- Needed: 120 a year, one for each rotor arm of a large drone.
- Keeps a thin conical arm round halfway along, and steadies a cable conduit.
- Datum: arm axis at the rib's hub-side face; y is up.
- The arm is welded 5052 sheet, 1.5 mm thick. Its bore is 150.4 mm here and narrows by 0.068 mm per mm toward the tip.
- The conduit is 21.2 mm outside, centred at (0, −45) and sloping by 1.8°. It is pushed through from the hub end after the arm is closed.
- Cooling air flows along the arm and needs at least 2,000 mm² of free opening.
- The arm bends with 0.8 kN·m here. Damp air.

A thin tube in bending tends to go oval, and a ring stops that without blocking the air. I cut it from 2 mm 5052, the alloy of the arm, so that it welds in easily. It is 150.2 mm across, which follows the bore with a little room.

The ring is 22 mm wide and leaves an opening of 106 mm. At the bottom it grows a lug with 7 mm of metal round the conduit's hole. Even with the lug more than 7,500 mm² stays open, well over the 2,000 that the air needs.

The conduit's hole is 21.7 mm, so the sloping conduit slides through. The lug runs into the ring with 4 mm radii, so that there is no sharp notch where the arm flexes. It is one flat laser cut.

CAD program (build123d, mm):

```python
"""Middle rib."""

import math
from build123d import *

ARM_R, ARM_TAPER = 125, 0.034   # radius of the cone at the hub's centre, and its loss a millimetre
ARM_WALL = 1.5
INVERTER_RIB_AT = 880
CONDUIT_DROP = 62
CONDUIT_SLOPE = 1.8
CONDUIT_HOLE = 21.7
MIDDLE_RIB_AT = 1420
RIB_T = 2
RIB_WIDTH = 22
UP = (Align.CENTER, Align.CENTER, Align.MIN)
DOWN = (Align.CENTER, Align.CENTER, Align.MAX)


def arm_radius(along):
    return ARM_R - ARM_TAPER * along


def holes(places, diameter, top=0, depth=None, countersink=None):
    """Holes down from the height top: through, or blind to a depth."""
    with Locations(*[(x, y, top) for x, y in places]):
        if depth:
            Cylinder(diameter / 2, depth, align=DOWN, mode=Mode.SUBTRACT)
        else:
            Cylinder(diameter / 2, 600, mode=Mode.SUBTRACT)
        if countersink:
            Cone(0, countersink / 2, countersink / 2, align=DOWN, mode=Mode.SUBTRACT)


def rib_radius(at, thickness):
    return round(arm_radius(at + thickness) - ARM_WALL - 0.05, 1)


def conduit_at(along):
    return 0, (along - INVERTER_RIB_AT) * math.tan(math.radians(CONDUIT_SLOPE)) - CONDUIT_DROP


at = MIDDLE_RIB_AT

with BuildPart() as rib:
    Cylinder(rib_radius(at, RIB_T), RIB_T, align=UP)
    with BuildSketch() as opening:
        Circle(round(rib_radius(at, RIB_T) - RIB_WIDTH))
        with Locations(conduit_at(at)):
            Circle(CONDUIT_HOLE / 2 + 7, mode=Mode.SUBTRACT)
        fillet([v for v in opening.vertices() if v.Y < conduit_at(at)[1] + 12], 4)
    extrude(amount=RIB_T, mode=Mode.SUBTRACT)
    holes([conduit_at(at)], CONDUIT_HOLE)

result = rib.part
```
